- Underside of a 3.7 kg floor robot that slides over 20 mm sills; at least 6 mm floor clearance.
- Datum: robot's centre on the floor; x left, y aft, z up, in mm.
- Chassis underside z 21. Bosses for 2.9 screws end at z 11.8 at (±63, -117), (0, 30), (-103, 28.3), and at z 18.5 at (±151, 34).
- Passes: caster Ø47 (0, -133); brush drive Ø33 (-113, -94), its arms sweeping below z 10.9 beside the drive and z 6.7 from radius 36 out; roller guard, x ±105, y -41 to 19; wheels Ø70 × 19 (±120.5, 4.5) and their arms; mops Ø130 (±65.5, 94), the right one swinging to (-115, 97).
- Sensors look down: Ø12 (-35, -127), z 14; four 22 × 8.5, radius 154.5, 18.6° and 65° each side of front, z 16.
- Holds up: battery, 410 g, 135 × 38, (0, -86), z 11; Ø5 roller trunnions, (±75.5, -82), z 18; duct frame, (-17, 24), z 20.9; when the robot is lifted, the roller unit, by two tongues 18 wide at x -62 and 55, from y -45 aft, z 9.2, which sink 1.5° about the trunnions.
- Bumper's underside: z 19.
- 300,000 a year.

The cover scrapes over sills and carries the battery, so I want a tough, stiff plastic: PC-ABS, injection moulded and drawn straight down without slides.

The floor is 2.1 mm thick and lies 7 mm above the ground. Outside a radius of 140 mm it rises in a 23° cone, which lifts the robot as it meets a sill. The front rim is bevelled at 50° up to z 20.5, at radius 165.5, so that it rides onto a 20 mm sill. A bevel that ended at z 18.2, just under a bumper at z 19, would be 1.8 mm short: a square-edged sill would strike the bumper, whose underside is 1 mm too low, and then the blunt rim. The rim runs outward because, merely raised, it would cut into the cliff sensors' nests. Behind the bevel it stands up from radius 161.7 to z 20.8, which clears the nests by 0.3 mm and leaves 1.5 mm of plastic at its root. I've asked the designers of the bumper and the chassis to raise the bumper's underside, and the chassis's wherever the bumper slides beneath it, by 2.3 mm each, to z 21.3 and 23.3. The cover fits only with both: the bumper then passes 0.5 mm above the rim. One spot stays blunt, from about z 18.2 up: the ring round the side brush, 50° to the right of the front. A square-edged 20 mm sill that meets this ring first still stops the robot, which must then back off and take it straighter.

Screw heads sit in 7 mm counterbores. The inner seats are at z 9.8, so a 2.4 mm head stays above the belly. Four 1.3 mm ribs hold the battery at z 11, clear of the floor plate. Two short blocks rise to z 15.4 and close the forks under the trunnions, with 0.1 mm of play. Along the front of the roller's opening a recess stops the roller unit's tongues and leaves 1.2 mm of floor. Ahead of y -40 it ends at x -84: run on into the brush's dish, it would leave only 0.5 mm there, too thin to mould soundly. This way about 1 mm is left at the thinnest.

Round each cliff sensor the recess flares towards the floor, so its walls stay out of the beam. A shallow dish clears the brush's arms; behind, the plate is cut away for both mops.

The model, in FreeCAD:

```python
"""Bottom cover."""

import math

import FreeCAD as App
import Part
from FreeCAD import Vector

WALL = 2
THIN = 1.6
DRAFT = 1
DEEP = 0.6
SIDES = (1, -1)  # left, right
CLEAR = 3.2
DECK_LOW = 21
SPLIT_Y = 17
BELLY_Z, BELLY_R, COVER_R, COVER_REAR_R, COVER_SLOPE = 7, 140, 162.5, 166, 23  # bottom cover: flat, then a cone
SILL_SLOPE, SILL_R, SILL_Z = 50, 165.5, 20.5  # ahead, the cone's rim is bevelled out to this radius and height, and rides onto a sill under the bumper's strip
SILL_ROOT_R = 161.7  # inner face of the raised rim, clear of the cliff sensors' nests
COVER_SCREWS = [(63, -117), (-63, -117), (0, 30), (-103, 28.3)]
COVER_RIM_SCREWS = [(151, 34), (-151, 34)]
COVER_SEAT, COVER_RIM_SEAT, COUNTERBORE = 9.8, 16.5, 7
CLIFF_R, CLIFF_ANGLES, CLIFF_WINDOW, CLIFF_Z = 154.5, (-65, -18.6, 18.6, 65), (22, 8.5), 16
CARPET, CARPET_D, CARPET_Z = (-35, -127), 12, 14
CASTER = (0, -133)
CASTER_HOLE = 50
ROLLER_X = (-88, 81)
FLANGE_Z = (9.2, 11.2)
HOUSING_X = (-105, 84)
FLOAT_Y = -82
FLOAT_Z = 18
FLOAT_X = (78, 84)
FLOAT_D = 5
FLOAT_DROP = 1.5
SPOUT_X = -4
INLET_Y = (23.2, 25.2)
GUARD_X = 105
GUARD_Y = (-41, 19)
BRUSH = (-113, -94)
BRUSH_HOLE = 33.6
BRUSH_DISH_R = 52
MOP_X = 65.5
MOP_Y = 94
PAD_R = 65
MOP_BAY_R = 70.5
MOP_TURN = {1: -11, -1: 174}
MOP_LUG = {1: (39, 20.4), -1: (23, 42.5)}
SWING = 62
BATTERY = (135, 38, 38)
BATTERY_AT = (0, -86, 11)


def polar(r, angle, at=(0, 0)):
    return at[0] + r * math.cos(math.radians(angle)), at[1] + r * math.sin(math.radians(angle))


def bearing_of(a, b):
    return math.degrees(math.atan2(b[1] - a[1], b[0] - a[0]))


def on_mop(side, point):
    """A point of a mop gearbox, in the chassis."""
    return polar(math.hypot(*point), MOP_TURN[side] + bearing_of((0, 0), point), (side * MOP_X, MOP_Y))


ORIGIN = (0, 0)
SWING_PIVOT = on_mop(-1, MOP_LUG[-1])
CLIFFS = [App.Placement(Vector(*polar(CLIFF_R, a - 90), 0), App.Rotation(Vector(0, 0, 1), a)) for a in CLIFF_ANGLES]  # y points inward


def outline(corners, z=0, grow=0):
    """A counter-clockwise polygon; each corner is rounded by its third number.

    Gives the start, middle, end, centre and turn of each corner's arc.
    """
    arcs = []
    for i, (x, y, *r) in enumerate(corners):
        before, after = corners[i - 1], corners[(i + 1) % len(corners)]
        a = Vector(before[1] - y, x - before[0], 0).normalize()  # inward normals of the two sides
        b = Vector(y - after[1], after[0] - x, 0).normalize()
        turn = math.atan2(a.cross(b).z, a.dot(b))
        inward = (a + b) * (1 / (1 + a.dot(b)))
        if r:
            bend = math.copysign(r[0], turn)
            centre = Vector(x, y, z) + inward * bend
            start = centre - a * (bend + grow)
            middle = centre - (a + b).normalize() * (bend + grow)
            end = centre - b * (bend + grow)
        else:
            start = middle = end = centre = Vector(x, y, z) - inward * grow
        arcs.append((start, middle, end, centre, turn))
    return arcs


def face_of(arcs):
    edges = []
    for i, (start, middle, end, _, _) in enumerate(arcs):
        if start is not end:
            edges.append(Part.Arc(start, middle, end).toShape())
        edges.append(Part.makeLine(end, arcs[(i + 1) % len(arcs)][0]))
    return Part.Face(Part.Wire(edges))


def span(x0, x1, y0, y1):
    (x0, x1), (y0, y1) = sorted((x0, x1)), sorted((y0, y1))
    return [(x0, y0), (x1, y0), (x1, y1), (x0, y1)]


def panel(w, h, at=ORIGIN):
    return span(at[0] - w / 2, at[0] + w / 2, at[1] - h / 2, at[1] + h / 2)


def prism(corners, z0, z1, draft=DRAFT):
    """The outline at z0, extruded to z1; it narrows on the way by the draft."""
    first = outline(corners, z0)
    last = outline(corners, z1, -abs(z1 - z0) * math.tan(math.radians(draft)))
    faces = [face_of(first), face_of(last)]
    for i in range(len(corners)):
        start, _, end, centre, turn = first[i - 1]
        faces.append(Part.Face(Part.makePolygon([end, first[i][0], last[i][0], last[i - 1][2], end])))
        if start is not end:
            flank = Part.makeLine(start, last[i - 1][0])
            faces.append(flank.revolve(centre, Vector(0, 0, turn), math.degrees(abs(turn))))
    return Part.makeSolid(Part.makeShell(faces))


def post(r, z0, z1, draft=DRAFT, at=ORIGIN):
    """A disc at z0, extruded to z1; it narrows on the way by the draft."""
    height, base, way = abs(z1 - z0), Vector(*at, z0), Vector(0, 0, z1 - z0)
    if draft:
        return Part.makeCone(r, r - height * math.tan(math.radians(draft)), height, base, way)
    return Part.makeCylinder(r, height, base, way)


def posts(points, d, z0, z1, draft=DRAFT):
    return [post(d / 2, z0, z1, draft, p) for p in points]


def spun(*profile, angle=360):
    """Corners (r, z, rounding) revolved about the upright through the origin."""
    face = face_of(outline(profile)).rotated(Vector(0, 0, 0), Vector(1, 0, 0), 90)
    return face.revolve(Vector(0, 0, 0), Vector(0, 0, 1), angle)


def belly(lift=0, reach=180):
    """All that lies above the bottom cover's underside, lifted; the side brush sweeps a shallow dish."""
    z = BELLY_Z + lift
    cone = spun((0, z), (BELLY_R, z, 12), (reach, z + (reach - BELLY_R) * math.tan(math.radians(COVER_SLOPE))), (reach, 90), (0, 90))
    return cone.cut(Part.makeCone(BRUSH_DISH_R + 18, BRUSH_HOLE / 2 + 4, 6.5, Vector(*BRUSH, z - 2)))


def sill_bevel():
    """What the bevel takes off the cover's front rim; it leaves the ring round the side brush whole."""
    rise = math.tan(math.radians(SILL_SLOPE))
    wedge = spun((SILL_R - 4, SILL_Z - 4 * rise), (SILL_R + 1, SILL_Z - 4 * rise), (SILL_R + 1, SILL_Z + rise), angle=180)
    wedge = wedge.rotated(Vector(0, 0, 0), Vector(0, 0, 1), 180)
    return wedge.cut(post(BRUSH_HOLE / 2 + 4, BELLY_Z, DECK_LOW, DRAFT, BRUSH))


def guard_outline(grow=0):
    g, x, (front, rear), (x0, x1) = grow, GUARD_X + grow, GUARD_Y, ROLLER_X
    return [(x0 - g / 4, front - g), (x, front - g, 1 + g), (x, rear - 3.5 + g, 1 + g), (x1 + 1 + g, rear - 3.5 + g), (x1 + g, rear + g), (x0 - g, rear + g), (x0 - 1 - g, rear - 3.5 + g), (-x, rear - 3.5 + g, 1 + g), (-x, front + 6.5 - g, 1 + g)]


def mop_bay(grow, z0, z1, draft, reach=200):
    """What the bottom cover leaves open for the mops, the right one swung out too."""
    g = grow
    behind = [(-reach, 43 - g), (-120, 43 - g), (-120, 37 - g), (-MOP_X, 37 - g), (-MOP_X, 63 - g), (MOP_X, 63 - g), (MOP_X, 88 - g), (reach, 88 - g), (reach, 200), (-reach, 200)]
    swung = polar(math.hypot(*MOP_LUG[-1]), bearing_of(SWING_PIVOT, (-MOP_X, MOP_Y)) + SWING, SWING_PIVOT)
    bays = [post(MOP_BAY_R + g, z0, z1, draft, (s * MOP_X, MOP_Y)) for s in SIDES]
    return prism(behind, z0, z1, draft).fuse([post(PAD_R + g, z0, z1, draft, swung), *bays])


def cover_block(z0, z1):
    """The bottom cover in plan: round ahead, and cut back behind for the mops."""
    rear = post(COVER_REAR_R, z0, z1).common(prism(span(-200, 200, SPLIT_Y + 2, 200), z0, z1))
    ahead = post(COVER_R, z0, z1).fuse([rear, post(BRUSH_HOLE / 2 + 2.7, z0, z1, DRAFT, BRUSH)])
    return ahead.cut(mop_bay(0, z0, z1, -DRAFT))


def wheel_opening(side, z0, z1, draft):
    opening = prism([(109.5, -43.5, 3), (147, -43.5, 5), (146, 24, 6), (133, 24, 2), (133, 44, 3), (109.5, 44)], z0, z1, draft)
    return opening if side > 0 else opening.mirror(Vector(0, 0, 0), Vector(1, 0, 0))


def cliff_recess(grow):
    """It flares inward and sideways from the sensor's window."""
    w, h = CLIFF_WINDOW[0] / 2 + 0.7 + grow, CLIFF_WINDOW[1] / 2 + 0.5 + grow
    low = face_of(outline(span(-w - 3, w + 3, -h - 0.5, h + 9), BELLY_Z - 1))
    high = face_of(outline(span(-w, w, -h, h), CLIFF_Z + grow))
    return Part.makeLoft([low.OuterWire, high.OuterWire], True, True)


def at_cliffs(shape):
    return [shape.transformed(place.toMatrix()) for place in CLIFFS]


top = DECK_LOW - 0.2
cover = cover_block(BELLY_Z - 1, top)
inside = post(179, BELLY_Z - 1, top + 1, -DRAFT).cut(mop_bay(THIN + 0.3, BELLY_Z - 1, top + 1, DRAFT))
cover = cover.cut(inside.common(belly(WALL + 0.1, 182)))

rim = post(SILL_R, top, SILL_Z - 5, -DRAFT).cut(post(SILL_ROOT_R, top, SILL_Z - 5, DRAFT))
rim = rim.common(prism(span(-200, 200, -200, -1), top, SILL_Z - 5, -DRAFT))  # the front rim stands up to carry the bevel
added = [rim]
added += at_cliffs(cliff_recess(1.5))
added += posts([CARPET], CARPET_D + 5, BELLY_Z, CARPET_Z + 4)
added += posts([CASTER], CASTER_HOLE + 3.2, BELLY_Z, top)
added += posts(COVER_SCREWS, COUNTERBORE + 3, BELLY_Z, COVER_SEAT + WALL)
added += posts(COVER_RIM_SCREWS, COUNTERBORE + 3.2, BELLY_Z, COVER_RIM_SEAT + WALL)
added += [prism(span(s * (GUARD_X + 1.6), s * (GUARD_X + 3.4), -60, 27), BELLY_Z, top) for s in SIDES]  # walls between roller and wheels
added += [prism(span(s * (FLOAT_X[0] - 3.6), s * (FLOAT_X[0] - 1.4), FLOAT_Y - 5, FLOAT_Y + 5), BELLY_Z, FLOAT_Z - FLOAT_D / 2 - 0.1) for s in SIDES]  # these close the trunnion forks
added += [prism(panel(1.3, BATTERY[1] - 2, (x, BATTERY_AT[1])), BELLY_Z + 1, BATTERY_AT[2]) for x in (-48, -16, 16, 48)]  # the battery lies on ribs
added.append(prism(span(SPOUT_X - 20, SPOUT_X - 6, INLET_Y[0] + 0.2, INLET_Y[1] - 0.2), BELLY_Z + 1, top, DEEP))  # the duct frame stands on this
for shape in added:
    cover = cover.fuse(shape)
cover = cover.removeSplitter().common(belly())

removed = [sill_bevel()]
removed += at_cliffs(cliff_recess(0))
removed += at_cliffs(prism(panel(*CLIFF_WINDOW), CLIFF_Z, CLIFF_Z + 4, 0))
removed.append(prism(guard_outline(1), BELLY_Z - 1, top + 1, -DEEP))
removed += [wheel_opening(s, BELLY_Z - 1, top + 1, -DEEP) for s in SIDES]
x, y = HOUSING_X[1] + 1, GUARD_Y[0]
stop = [(-FLOAT_X[1], y - 4.5), (x, y - 4.5), (x, y + 7), (-GUARD_X - 0.7, y + 7), (-GUARD_X - 0.7, y + 1), (-FLOAT_X[1], y + 1)]  # ahead, it ends short of the brush's dish
removed.append(prism(stop, FLANGE_Z[0], FLANGE_Z[1], 0).rotated(Vector(0, FLOAT_Y, FLOAT_Z), Vector(1, 0, 0), -FLOAT_DROP))  # the roller unit's lower stop
removed += posts([CASTER], CASTER_HOLE, BELLY_Z - 1, top, DRAFT)
removed += posts([BRUSH], BRUSH_HOLE, BELLY_Z - 1, top + 1, 0)
removed.append(Part.makeCone(7.7, 5.2, CARPET_Z - BELLY_Z, Vector(*CARPET, BELLY_Z)))
removed += posts([CARPET], CARPET_D + 0.4, CARPET_Z, top, -DRAFT)
removed += posts(COVER_SCREWS, COUNTERBORE, BELLY_Z, COVER_SEAT, DRAFT)
removed += posts(COVER_RIM_SCREWS, COUNTERBORE + 0.3, BELLY_Z, COVER_RIM_SEAT, DRAFT)
removed += posts(COVER_SCREWS + COVER_RIM_SCREWS, CLEAR, BELLY_Z, top, 0)
for shape in removed:
    cover = cover.cut(shape)

result = cover.removeSplitter()
Part.show(result)
```
